In a model-aircraft servo this compound gear takes the drive from the motor and passes it on. Heights are from the face it rests on, a fixed boss 3.6 mm across.

- Runs on a fixed, hardened 1.5 mm pin.
- Driven by a brass pinion of 9 teeth, module 0.3, 20 degrees, shift +0.45, at 9.0 mm centres, at heights −0.1 to 1.9.
- Drives a 50-tooth wheel, module 0.3, 25 degrees, shift −0.3, also at 9.0 mm, at heights 1.3 to 2.8. That wheel overlaps this gear and must not touch it below.
- Another gear rests on top, at 3.2.
- The bay is 16.2 mm wide.
- 3,200 rpm; 0.016 N m at stall; greased, in damp air.
- 50,000 a year.

The centres fix the teeth: 51 on the wheel and 10 on the pinion. The wheel is 15.6 mm across and leaves 0.3 mm to each wall.

Its teeth carry only 0.016 / 0.00765 = 2.1 N, so 0.9 mm of face is enough, and it leaves 0.4 mm under the overlapping wheel. The small pinion works harder. I estimate about 41 MPa at its roots at stall, against 45 to 50 for damp PA6. PA6 will do, with a thin margin that is to be tested.

The gear is moulded through a ring gate round the bore, so that it fills evenly and stays round. The gate is on the wheel's side because the countersink that removes it is 2.5 mm wide, and the pinion's roots are only 2.4 mm across. The 3.6 mm boss still supports the face outside the countersink.

The bore is 1.53 mm. Backlash of 0.07 mm comes off the wheel.

The model, in FreeCAD:

```python
"""First gear."""

import FreeCAD as App
import Part
from FreeCAD import Vector
from math import acos, cos, pi, radians, sin, tan

STAGE_1 = (9, 51, 0.3, 0.45, 20)
STAGE_2 = (10, 50, 0.3, 0.3, 25)
BACKLASH = {STAGE_1: 0.07, STAGE_2: 0.06}  # taken off the wheels
FACE_1 = 0.9
FACE_2 = 1.5
GEAR_GAP = 0.4
GEAR_1_Z = 20.0
GEAR_2_Z = GEAR_1_Z + FACE_1 + GEAR_GAP
GEAR_3_Z = GEAR_2_Z + FACE_2 + GEAR_GAP  # the underside of the gear that rests on this one
GEAR_BORE = 1.53
GATE_SINK_D, GATE_SINK_ANGLE = 2.5, 118  # each gear is fed all round its bore; this countersink takes the gate off, under the face


def polar(radius, angle):
    return Vector(radius * cos(angle), radius * sin(angle), 0)


def involute_gear(teeth, module, shift, pressure_angle, backlash, z):
    """Spur gear outline with round roots and a tooth on +x."""
    angle = radians(pressure_angle)
    pitch_r = module * teeth / 2
    base_r, tip_r, root_r = pitch_r * cos(angle), pitch_r + module * (1 + shift), pitch_r - module * (1.25 - shift)
    foot_r = root_r + 0.25 * module

    def half_tooth(radius):
        roll = acos(min(base_r / radius, 1))
        return (pi / 2 + 2 * shift * tan(angle) - backlash / module) / teeth + tan(angle) - angle - tan(roll) + roll

    radii = [foot_r + (tip_r - foot_r) * k / 5 for k in range(6)]
    rising_points = [polar(r, -half_tooth(r)) for r in radii]
    falling_points = [polar(r, half_tooth(r)) for r in reversed(radii)]
    rising = Part.BSplineCurve()
    rising.interpolate(rising_points)
    falling = Part.BSplineCurve()
    falling.interpolate(falling_points)
    tip = Part.Arc(rising_points[-1], Vector(tip_r, 0, 0), falling_points[0])
    root = Part.Arc(falling_points[-1], polar(root_r, pi / teeth), polar(foot_r, 2 * pi / teeth - half_tooth(foot_r)))
    tooth = [curve.toShape() for curve in (rising, tip, falling, root)]
    outline = Part.Wire([edge.rotated(Vector(0, 0, 0), Vector(0, 0, 1), 360 * k / teeth) for k in range(teeth) for edge in tooth])
    return Part.Face(outline).translated(Vector(0, 0, z))


def pinion_outline(stage, z):
    teeth, _, module, shift, pressure_angle = stage
    return involute_gear(teeth, module, shift, pressure_angle, 0, z)


def wheel_outline(stage, z):
    _, teeth, module, shift, pressure_angle = stage
    return involute_gear(teeth, module, -shift, pressure_angle, BACKLASH[stage], z)


def gate_sink(z, d=GATE_SINK_D):
    """The countersink that runs up from the gated end of a bore."""
    return Part.makeCone(d / 2, 0, d / 2 / tan(radians(GATE_SINK_ANGLE / 2)), Vector(0, 0, z))


wheel = wheel_outline(STAGE_1, 0).extrude(Vector(0, 0, FACE_1))
pinion = pinion_outline(STAGE_2, FACE_1).extrude(Vector(0, 0, GEAR_3_Z - GEAR_1_Z - FACE_1))
gear = wheel.fuse(pinion)
gear = gear.cut(Part.makeCylinder(GEAR_BORE / 2, GEAR_3_Z - GEAR_1_Z))
gear = gear.cut(gate_sink(0))

result = gear
Part.show(result)
```
